Three semi-flexible solar panels need a flat bed on our boat's roof frame. They are 1,050 × 540 × 3, weigh 2 kg each, and can't carry themselves.

Datum: middle of the frame's aft edge. The frame is 25 mm square aluminium tube, 1,694 wide. Cross tubes lie at 0 to 25 and 1,050 to 1,075 forward. Lengthwise tubes are centred 277.5 and 834.5 to each side. The panels lie lengthwise, centred 535 forward, at 0 and 555 to each side. Each has six holes for M4 screws: 60, 535 and 1,010 forward, 260 either side of its own middle.

Panels get changed from above, with no access below. Wind reaches 138 Pa, the sun is strong, and hands will grip the edge. Keep it under 9 kg. Two a year.

The bed must be flat, light and able to spread the panels' heat. A single aluminium sheet does all three. At 1,694 × 1,075 × 1.5 it weighs 7.4 kg; 2 mm would weigh 9.8 and break the limit.

The sheet is laser-cut from 5052-H32 and powder-coated, with the strips that are bonded to the lengthwise tubes masked.

It is too thin to tap, as 1.5 mm holds only two turns of M4. The eighteen holes are therefore 5.4, for self-clinching nuts pressed in from below, which stay put when a panel is unscrewed from above. Next to the inner tubes the nuts, 7.9 across, clear the metal by about 1 mm.

The upper outer edge has a 0.5 chamfer for the hands that lift it. The lower edge stays sharp, since it lies against the tubes.

The part in build123d (millimetres):

```python
"""Main skin."""

from functools import cache
from build123d import *

UP = (0, 0, 1)
EDGE_BREAK = 0.5  # chamfer on cut edges that a hand meets
CARRIER_SKIN = 1.5
CARRIER_HALF = 847
MAIN_L = 1075
PANEL, PANEL_PITCH, PANEL_INSET = (1050, 540, 2.5), 555, (10, 5)
PANEL_SCREWS = [(x, y) for x in (-475, 0, 475) for y in (-260, 260)]
CLINCH = {4: (7.9, 2, 5.4, 0.9), 6: (11, 4, 8.7, 0.9)}  # self-clinching nuts: body, its height, shank, its length
PANELS = [*(Pos(PANEL_INSET[0] + PANEL[0] / 2, y, CARRIER_SKIN) for y in (-PANEL_PITCH, 0, PANEL_PITCH)),
          Pos(MAIN_L + PANEL_INSET[1] + PANEL[1] / 2, 0, CARRIER_SKIN) * Rot(0, 0, 90)]


def carrier_skin(outline, panels):
    with BuildPart() as skin:
        with BuildSketch():
            Polygon(*outline, align=None)
            with Locations(*[tuple((at * Pos(x, y)).position)[:2] for at in panels for x, y in PANEL_SCREWS]):
                Circle(CLINCH[4][2] / 2, mode=Mode.SUBTRACT)
        extrude(amount=CARRIER_SKIN, dir=UP)
        chamfer(skin.faces().sort_by(Axis.Z)[-1].outer_wire().edges(), EDGE_BREAK)  # the lower edge lies on the tubes
    return skin.part


@cache
def make_main_skin():
    return carrier_skin([(0, -CARRIER_HALF), (MAIN_L, -CARRIER_HALF), (MAIN_L, CARRIER_HALF), (0, CARRIER_HALF)], PANELS[:3])


result = make_main_skin()
```
